This piece holds the left ducted fan of a model jet and joins fuselage, wing and intake. Datum: fan axis, in the chord plane, and the front joint. Build 100 yearly.

- Intake duct at the joint: 60 mm outside. Pins 1.75 x 8 mm at ±31.6 mm.
- Fuselage and wing ribs: 34 mm either side. Same pins, 20 mm aft.
- Fan: 53 mm housing, 50.6 mm bore, 64 to 113 mm aft; thrust 8 N. Lugs 67 mm across and 16 mm long, on the chord plane, centred 88 mm aft. They screw to two glued-in tabs, 5.4 x 16 x 9 mm, at ±30.4 mm.
- Elevon hinge wire: 1.5 mm, in the wing-side face, 42 mm aft.
- Fin: 96 x 5 mm root, nose 2 mm aft, 12.8 mm outboard, 25.2 mm up, leaning outward 15°.
- Runner: 2 mm thick, 40 to 86 mm aft, top 28 mm below the axis; 31 N upward.
- The fan must slide out backwards.

Air arrives in a duct about 59 mm across and must enter a 50.6 mm fan. A cone closes it down at about 7° a side, ending just ahead of the fan. Behind it a 53.4 mm seat, 7 mm long, centres the housing.

Cone, seat and outer tube join into a hollow box ring. The runner's 31 N enters through a rib below and passes round the fan in this ring, so the housing does not carry it. A second rib supports the fin's recess.

I print it in PLA, standing on the front joint with the duct upright. The duct wall is 0.45 mm and the wing skins 0.4 mm. At 100 a year this avoids tooling for a shape with closed cavities.

The rear end is cut back to form two shelves at the chord plane. The lugs rest there, the screw tabs sit in pockets beneath, and the fan can leave backwards. The housing's own end serves as the outlet.

CAD program (CadQuery, mm):

```python
"""Left nacelle, drawn as the right one and mirrored. The origin is on the aircraft's centreline, in the chord plane: the fan axis lies at x = -92, z = 0, the front joint at y = 100, and Y points forward."""

import math
import cadquery as cq

EDGE = 0.4  # half the thickness of leading and trailing edges
RUN_OUT = 120  # length over which the wing thins toward its trailing edge
LINES = [  # y, half span, half thickness of the wing, crown, keel, half width of the spine
    (-105, 280, 14, 1.5, 1.2, 2),
    (-80, 280, 14, 6, 4, 10),
    (-50, 280, 14, 10.5, 7.5, 17),
    (-16, 280, 14, 14.5, 11, 23),
    (10, 280, 14, 17, 13, 25),
    (60, 277, 14, 21, 17, 27),
    (100, 267, 14, 23.5, 19, 29),
    (130, 253, 14, 25, 20.5, 30),
    (160, 233, 14, 26, 22, 31),
    (205, 200, 13.5, 27.5, 23, 32),
    (250, 166, 13, 29, 24, 33),
    (300, 129, 13.5, 31, 25.5, 34),
    (335, 104, 14.5, 34, 27, 35),
    (370, 83, 16, 37, 29, 35),
    (405, 66, 17, 39.5, 30.5, 35),
    (445, 53, 18, 39.5, 31.5, 34),
    (495, 40, 17.5, 35, 31.5, 31),
    (540, 30, 15.5, 27, 28.5, 25),
    (575, 22, 12, 18.5, 20, 18.5),
    (605, 12.5, 7, 10, 10.5, 10.5),
    (630, 2.5, 1.4, 2, 1.9, 2),
]
Y_TRAIL = 12
Y_TAIL = -16
Y_INTAKE = 100
X_ROOT = 58
X_WING = 126
SKIN = 0.4
DUCT_WALL = 0.45
WALL = 0.9
FRAME = 0.8
GLUE = 0.1
TALL = 120  # reach of a cut that goes right through
PIN_SOCKET = 2.0
PIN_SHORT = 8
BOSS_D = 3.8
Y_SIDE_PINS = (80, 270)
X_NACELLE_PIN = 31.6
Y_HINGE = 58
HINGE_SOCKET = 1.7
X_FAN = 92
NACELLE = [(-8, 27.8), (20, 29.2), (60, 30), (Y_INTAKE, 30), (160, 28.5), (200, 26.4), (240, 24)]  # y, outer radius
Y_TAB, Y_SHELF, Z_NOTCH = 4, 22, 10  # the notch in which the fan's lugs lie
FAN_SEAT, Y_CONE = 53.4, 74
TAB = (5.4, 16, 9)
FAN_BORE = 50.6
FAN_Y = (-13, 36)
LUG_X = 30.4
NACELLE_FIN, FIN_CANT, FIN_ROOT = (96, 27, 110, 57, 5, 2.2, 2), 15, (12.8, 98, 25.2)
SKID_T = 2
NACELLE_SKID_Y, Z_NACELLE_SKID = (14, 60), -28  # these touch first, and keep the fans off the ground at any nose-up angle


def fair(rows, y):
    """The columns of a table at y, on curves that pass through its rows and never overshoot them."""
    k = min(max(sum(r[0] <= y for r in rows) - 1, 0), len(rows) - 2)
    step = rows[k + 1][0] - rows[k][0]
    t = (y - rows[k][0]) / step

    def slope(i, c):
        p, q = ((rows[j + 1][c] - rows[j][c]) / (rows[j + 1][0] - rows[j][0]) for j in (max(i - 1, 0), min(i, len(rows) - 2)))
        return 2 * p * q / (p + q) if p * q > 0 else 0

    return [(1 + 2 * t) * (1 - t) ** 2 * rows[k][c] + t * t * (3 - 2 * t) * rows[k + 1][c] + step * t * (1 - t) * ((1 - t) * slope(k, c) - t * slope(k + 1, c)) for c in range(1, len(rows[0]))]


def lines(y):
    return fair(LINES, y)


def height(x, y, side=1):
    """How far the upper (1) or lower (-1) skin stands from the chord plane: an elliptic wing section, and the spine blended into it."""
    span, thick, crown, keel, spine = lines(y)

    def wing(x):
        t = min(max((x - X_ROOT) / (X_WING - X_ROOT), 0), 1)
        trail = Y_TAIL + (Y_TRAIL - Y_TAIL) * t * t * (3 - 2 * t)
        return EDGE + thick * math.tanh(max(y - trail, 0) / RUN_OUT) * math.sqrt(max(1 - (x / span) ** 2, 0))

    return wing(abs(x)) + ((crown if side > 0 else keel) - wing(0)) * max(1 - abs(x / spine) ** 3, 0) ** 2


def inner_height(x, y, side, wall):
    return height(x, y, side) - wall * math.hypot(1, (height(x + 0.05, y, side) - height(x - 0.05, y, side)) / 0.1)


def section(y, wall=0.0):
    """The outline across the nacelle's part of the wing at y, or that of the room behind a wall."""
    span, count = lines(y)[0], 5
    first, last = math.asin((X_ROOT + wall) / span), math.asin((X_WING - wall) / span)
    across = [span * math.sin(first + (last - first) * k / count) for k in range(count + 1)]
    top, bottom = ([cq.Vector(x, y, side * inner_height(x, y, side, wall)) for x in across] for side in (1, -1))
    order = [float(k) for k in range(len(across))]
    return cq.Wire.assembleEdges(
        [
            cq.Edge.makeSpline(top, parameters=order),
            cq.Edge.makeLine(top[-1], bottom[-1]),
            cq.Edge.makeSpline(bottom[::-1], parameters=order),
            cq.Edge.makeLine(bottom[0], top[0]),
        ]
    )


def hull(y0, y1, wall=0.0):
    """The airframe from y0 to y1 as one solid, or the room inside it."""
    count = max(round((y1 - y0) / 15), 1)
    return cq.Workplane(obj=cq.Solid.makeLoft([section(y0 + (y1 - y0) * k / count, wall) for k in range(count + 1)]))


def block(x0, x1, y0, y1, z0, z1):
    return cq.Workplane("XY", origin=(x0, y0, z0)).box(x1 - x0, y1 - y0, z1 - z0, centered=False)


def rod(d, at, along, length):
    return cq.Solid.makeCylinder(d / 2, length, cq.Vector(*at), cq.Vector(*along))


def prism(corners, z0, z1):
    return cq.Workplane("XY", origin=(0, 0, z0)).polyline(corners).close().extrude(z1 - z0)


def side_prism(corners, x0, x1):
    return cq.Workplane("YZ", origin=(x0, 0, 0)).polyline(corners).close().extrude(x1 - x0)


def cone_boss(at, along, depth=PIN_SHORT / 2):
    """Stock round a socket that lies flat in the print."""
    return cq.Solid.makeCone(BOSS_D / 2 + depth, BOSS_D / 2 - 0.8, depth + 0.9, cq.Vector(*at), cq.Vector(*along))


def socket(at, along, depth, d=PIN_SOCKET):
    return rod(d, at, along, depth + 0.2)


def fin_recess(sizes, grow):
    """The recess round the root of a symmetric fin with its nose at y = 0."""
    chord, thick = sizes[0], sizes[4]
    steps = [(k / 10) ** 2 for k in range(11)]
    half = lambda s: EDGE + (thick - 2 * EDGE) * 5 * (0.2969 * s**0.5 - 0.126 * s - 0.3516 * s**2 + 0.2843 * s**3 - 0.1036 * s**4) + grow
    right, left = ([(side * half(s), grow - s * (chord + 2 * grow)) for s in steps] for side in (1, -1))
    order = [float(k) for k in range(11)]
    return (
        cq.Workplane("XY")
        .spline(right, parameters=order)
        .lineTo(*left[-1])
        .spline(left[::-1], parameters=order)
        .close()
        .extrude(12)
    )


def place_at_fin(body):
    return body.rotate((0, 0, 0), (0, 1, 0), FIN_CANT).translate((X_FAN + FIN_ROOT[0], *FIN_ROOT[1:]))


ASTERN = (0, -1, 0)
RIGHT = (1, 0, 0)
LEFT = (-1, 0, 0)
FAN_PLANE = cq.Plane(origin=(X_FAN, 0, 0), xDir=(0, 0, -1), normal=RIGHT)  # radius across, y along


def barrel(y0, y1, inset=0.0):
    """The nacelle's round body from y0 to y1, less an inset."""
    outline = [(fair(NACELLE, y)[0] - inset, y) for y in (y0 + (y1 - y0) * k / 6 for k in range(7))]
    return (
        cq.Workplane(FAN_PLANE)
        .spline(outline)
        .lineTo(0, y1)
        .lineTo(0, y0)
        .close()
        .revolve(360, (0, 0, 0), (0, 1, 0))
    )


def nacelle_pins(way):
    return [((X_FAN + x, Y_INTAKE, 0), way) for x in (X_NACELLE_PIN, -X_NACELLE_PIN)]


def nacelle_pads():
    """Stock for those pins, from the tube to each rib."""
    return [block(x - 4, x + 4, Y_INTAKE - 5.2, Y_INTAKE + 5.2, -BOSS_D / 2, BOSS_D / 2) for (x, y, z), way in nacelle_pins(ASTERN)]


def rib_pins(y):
    return [((X_ROOT, y, 0), RIGHT), ((X_WING, y, 0), LEFT)]


def make_right_nacelle():
    """The rear half: a cone leads the air into the fan's seat, and the lugs lie on two shelves. Cone, seat and tube close into a box ring, which takes the skid's load round the fan."""
    y_back, y_fan, seat, bore = NACELLE[0][0], FAN_Y[1], FAN_SEAT / 2, FAN_BORE / 2
    (y_heel, y_toe), pocket = NACELLE_SKID_Y, SKID_T / 2 + GLUE
    hinge = ((X_WING, Y_HINGE, 0), LEFT)
    z_pad = -TAB[2] - WALL

    front, rear = (fair(NACELLE, y)[0] - DUCT_WALL / 2 for y in (Y_CONE, Y_SHELF + 2))
    airway = [(front, Y_CONE + 4), (bore, y_fan + 4), (bore, y_fan), (seat, y_fan), (seat, y_fan - 7), (rear, Y_SHELF + 1)]
    hollow = [(rear, Y_SHELF + 2.4), (seat + DUCT_WALL, y_fan - 6.8), (seat + DUCT_WALL, y_fan + 1), (bore + DUCT_WALL + 0.2, y_fan + 5.5), (front - 0.8, Y_CONE - 7), (front, Y_CONE - 7)]
    ring = cq.Workplane(FAN_PLANE).polyline(airway + hollow).close().revolve(360, (0, 0, 0), (0, 1, 0))
    fin_rib = prism([(-3.4, 3), (-3.4, -55), (-1.3, -NACELLE_FIN[0] - 1), (1.3, -NACELLE_FIN[0] - 1), (3.4, -55), (3.4, 3)], -0.8, 4)
    keel = [(y_heel - 1, -TALL), (y_heel - 1, -seat - 0.3), (y_fan, -seat - 0.3), (y_fan + 4, -bore - 0.3), (y_toe + 1, Z_NACELLE_SKID + 0.6), (y_toe + 12, -seat - 3), (y_toe + 12, -TALL)]
    duct = (
        barrel(y_back - 1, Y_INTAKE, DUCT_WALL)
        .cut(ring)
        .cut(place_at_fin(fin_rib))  # rib under the fin
        .cut(side_prism(keel, X_FAN - pocket - WALL, X_FAN + pocket + WALL))  # rib over the skid
    )

    inside = hull(Y_SHELF + 12, Y_INTAKE - FRAME, SKIN).cut(barrel(Y_SHELF, Y_INTAKE + 1, 0.03))
    for pad in nacelle_pads():
        inside = inside.cut(pad)
    for pin in (*rib_pins(Y_SIDE_PINS[0]), hinge):
        inside = inside.cut(cone_boss(*pin))

    nacelle = hull(Y_SHELF, Y_INTAKE).union(barrel(y_back, Y_INTAKE)).cut(duct).cut(inside)

    # The shelves are as deep as the fan screws, so the outer one's corner shows behind the wing
    shelf = [(Y_TAB, 0), (Y_TAB, z_pad), (Y_SHELF + 1, z_pad), (Y_SHELF + 10, -WALL), (Y_SHELF + 10, 0)]
    for side in (1, -1):
        nacelle = nacelle.union(side_prism(shelf, X_FAN + side * (seat + 0.1), X_FAN + side * (X_WING - X_FAN)))
    notch = [(Y_SHELF, 0), (Y_SHELF, Z_NOTCH), (y_back - 0.5, seat), (y_back - 2, seat), (y_back - 2, -TALL), (Y_TAB, -TALL), (Y_TAB, 0)]
    nacelle = nacelle.cut(side_prism(notch, X_ROOT - 1, X_WING + 1))
    for x in (X_FAN + LUG_X, X_FAN - LUG_X):
        nacelle = nacelle.cut(block(x - TAB[0] / 2 - GLUE, x + TAB[0] / 2 + GLUE, 0, Y_TAB + TAB[1], -TAB[2], 1))
    nacelle = nacelle.cut(place_at_fin(fin_recess(NACELLE_FIN, GLUE)))
    nacelle = nacelle.cut(block(X_FAN - pocket, X_FAN + pocket, y_heel - GLUE, y_toe + GLUE, -TALL, Z_NACELLE_SKID))

    for pin in (*nacelle_pins(ASTERN), *rib_pins(Y_SIDE_PINS[0])):
        nacelle = nacelle.cut(socket(*pin, PIN_SHORT / 2))
    nacelle = nacelle.cut(socket(*hinge, PIN_SHORT / 2, HINGE_SOCKET))

    # vents
    for (x, y, z), way in nacelle_pins(ASTERN):
        nacelle = nacelle.cut(rod(2, (x, y, 4.5), way, 1))
    for side in (1, -1):
        nacelle = nacelle.cut(rod(2, (X_FAN + side * 28, y_fan + 8, 0), (side, 0, 0), 3))
    return nacelle


result = make_right_nacelle().mirror("YZ")
```
